Cartons are slid, stacked and sometimes dropped on this load floor of a platform trolley. The payload is 350 kg, evenly spread.

From the floor's centre, x along and y across: two steel side rails support it, each with a 30 mm wide flange that ends flush with the trolley's side at y = ±187.5. The end rails' flanges lie level with these, out to x = ±750. The side rails' tapped M5 holes are at x = 0, ±375 and ±718, y = ±167.5. The screws have 90° countersunk heads, 11.2 mm across, which must not catch cartons. The end frames' legs begin at x = ±752.5 and are lifted in and out past the floor's ends. It must cover at least 1,300 x 330 mm and not overhang the rails. The trolley is used indoors, over mopped floors. We build 2,000 a year.

Between the flanges the floor spans 315 mm, and the spread load stresses an 18 mm board by only about 1.4 MPa. Dropped cartons and knocked edges are the harder case. I have no figure for them, so 18 mm is a judgement.

The material is plywood bought with a phenolic film, which wipes clean and needs no coating. A router drills, countersinks and cuts out each board in one clamping. The cut edges stay bare.

At 1,485 x 375 mm it is flush with the rails and leaves 10 mm to the legs at each end. The ten holes are 5.5 mm, with 11.5 mm countersinks that put the heads just below the surface. The nearest edge is 20 mm from a hole's centre, over three hole diameters. The top edges are broken by 1 mm.

The part in OpenSCAD (millimetres):

```openscad
// Deck.

$fn = 96;

WIDTH = 375;
CHASSIS_L = 1500;
DECK_L = 1485;
DECK_T = 18;
DECK_EDGE = 1;  // broken top edge
END_SCREW_X = 718;
SCREW_INSET = 20;
SCREW_XS = [-END_SCREW_X, -CHASSIS_L / 4, 0, CHASSIS_L / 4, END_SCREW_X];
SCREW_Y = WIDTH / 2 - SCREW_INSET;
DECK_HOLE = 5.5;
DECK_SINK = 11.5;

eps = 0.01;

// Board with its top face at z = 0
module board() {
    hull() {
        translate([-DECK_L / 2, -WIDTH / 2, -DECK_T])
            cube([DECK_L, WIDTH, DECK_T - DECK_EDGE]);
        translate([-DECK_L / 2 + DECK_EDGE, -WIDTH / 2 + DECK_EDGE, -DECK_T])
            cube([DECK_L - 2 * DECK_EDGE, WIDTH - 2 * DECK_EDGE, DECK_T]);
    }
}

// Through hole with a 90 degree countersink, going down from z = 0
module screw_hole() {
    sink_depth = (DECK_SINK - DECK_HOLE) / 2;

    translate([0, 0, -DECK_T - eps])
        cylinder(h = DECK_T + 2 * eps, d = DECK_HOLE);
    translate([0, 0, -sink_depth])
        cylinder(h = sink_depth + eps, r1 = DECK_HOLE / 2, r2 = DECK_SINK / 2 + eps);
}

module deck() {
    difference() {
        board();
        for (x = SCREW_XS, y = [-SCREW_Y, SCREW_Y])
            translate([x, y, 0])
                screw_hole();
    }
}

deck();
```
